- One of two rails that carry a grill's loose top, a steel plate and a stone, side by side.
- Datum: underside, midway between the two fixing rivets; x along the rail, -y outward.
- Fixing: 3 mm rivets at x ±104, y 0, on two ears that reach from y -5.5 to 6.5 and support it out to x ±110.
- Top: together the two squares span x ±198.5, with their outer edge at y -6.5. They lift off by hand but must not slide off sideways or endways.
- Heater tube: 6.6 mm, axis at y 14.5, z -6.5. It moves 0.8 mm toward the rail when hot.
- Worst load: 25 N at x 198 together with 8.5 N at x 174, at about 200 °C, with no lasting bend.
- Needed: 120,000 a year.

The load hangs 88 mm beyond the support, and that decides the section. The moment is 25 x 88 + 8.5 x 64 = 2,744 N·mm.

The rail is 1.2 mm stainless 430, stamped and bent in a progressive die. An outer lip 6 mm high keeps the top from sliding sideways, with 1.3 mm of play. A plain angle of lip and flat has a section modulus of about 10 mm³ and would see 274 MPa, above the 210 MPa at which the steel yields when hot. Turning the inner edge down by 4 mm raises the modulus to about 14 mm³ and brings the stress to 196 MPa.

At each end the flat narrows to an 8 mm tongue, turned up 7 mm as an end stop, again 1.3 mm from the top. The tongue is narrow so that it bends without meeting lip or flange.

The model, in FreeCAD:

```python
"""Rail. The origin is under the middle of the line of rivets; the lip is at -y."""

import FreeCAD as App
import Part
from FreeCAD import Vector

RIVET_HOLE = 3.1
RAIL_Y = 101.5
RAIL_H = 6
RAIL_L = 388
RAIL_T = 1.2
RAIL_W, RAIL_DROP = 18.5, 4  # the inner edge is turned down to stiffen the overhang
RAIL_RIVET_X, RAIL_RIVET_Y = 104, 92.5
END_X, END_W, END_H, END_R = 201, 8, 7, 2

bend_in, bend_out = RAIL_T, 2 * RAIL_T
lip_y, drop_y = RAIL_RIVET_Y - RAIL_Y, RAIL_RIVET_Y - RAIL_Y + RAIL_W


def line(start, end):
    return Part.LineSegment(start, end).toShape()


def bend(start, end, centre):
    """Quarter circle from start to end."""
    outward = (start + end - centre * 2).normalize()
    middle = centre + outward * start.distanceToPoint(centre)
    return Part.Arc(start, middle, end).toShape()


def edges_at(shape, direction, *heights):
    """Straight edges parallel to direction at any of the given heights."""
    return [
        e
        for e in shape.Edges
        if isinstance(e.Curve, Part.Line)
        and abs(e.Curve.Direction.dot(direction)) > 0.999
        and any(abs(e.CenterOfMass.z - z) < 1e-4 for z in heights)
    ]


X, Y = Vector(1, 0, 0), Vector(0, 1, 0)

p = [
    Vector(-RAIL_L / 2, y, z)
    for y, z in (
        (lip_y, RAIL_H),
        (lip_y, bend_out),
        (lip_y + bend_out, 0),
        (drop_y - RAIL_T - bend_in, 0),
        (drop_y - RAIL_T, -bend_in),
        (drop_y - RAIL_T, -RAIL_DROP),
        (drop_y, -RAIL_DROP),
        (drop_y, RAIL_T - bend_out),
        (drop_y - bend_out, RAIL_T),
        (lip_y + RAIL_T + bend_in, RAIL_T),
        (lip_y + RAIL_T, RAIL_T + bend_in),
        (lip_y + RAIL_T, RAIL_H),
    )
]
lip_centre = Vector(-RAIL_L / 2, lip_y + bend_out, bend_out)
drop_centre = Vector(-RAIL_L / 2, drop_y - bend_out, RAIL_T - bend_out)
profile = Part.Wire(
    [
        line(p[0], p[1]),
        bend(p[1], p[2], lip_centre),
        line(p[2], p[3]),
        bend(p[3], p[4], drop_centre),
        line(p[4], p[5]),
        line(p[5], p[6]),
        line(p[6], p[7]),
        bend(p[7], p[8], drop_centre),
        line(p[8], p[9]),
        bend(p[9], p[10], lip_centre),
        line(p[10], p[11]),
        line(p[11], p[0]),
    ]
)
rail = Part.Face(profile).extrude(Vector(RAIL_L, 0, 0))
rail = rail.makeFillet(END_R, edges_at(rail, Y, RAIL_H, -RAIL_DROP))

# the strip with the upturned ends
inside = Part.makeBox(
    2 * (END_X - RAIL_T), 2 * END_W, END_H, Vector(RAIL_T - END_X, -END_W, RAIL_T)
)
inside = inside.makeFillet(bend_in, edges_at(inside, Y, RAIL_T))
ends = Part.makeBox(2 * END_X, END_W, END_H, Vector(-END_X, -END_W / 2, 0))
ends = ends.makeFillet(bend_out, edges_at(ends, Y, 0)).cut(inside)
ends = ends.makeFillet(END_R, edges_at(ends, X, END_H))

rivet_holes = [
    Part.makeCylinder(RIVET_HOLE / 2, 3 * RAIL_T, Vector(x, 0, -RAIL_T))
    for x in (-RAIL_RIVET_X, RAIL_RIVET_X)
]

result = rail.fuse(ends).cut(rivet_holes).removeSplitter()
Part.show(result)
```
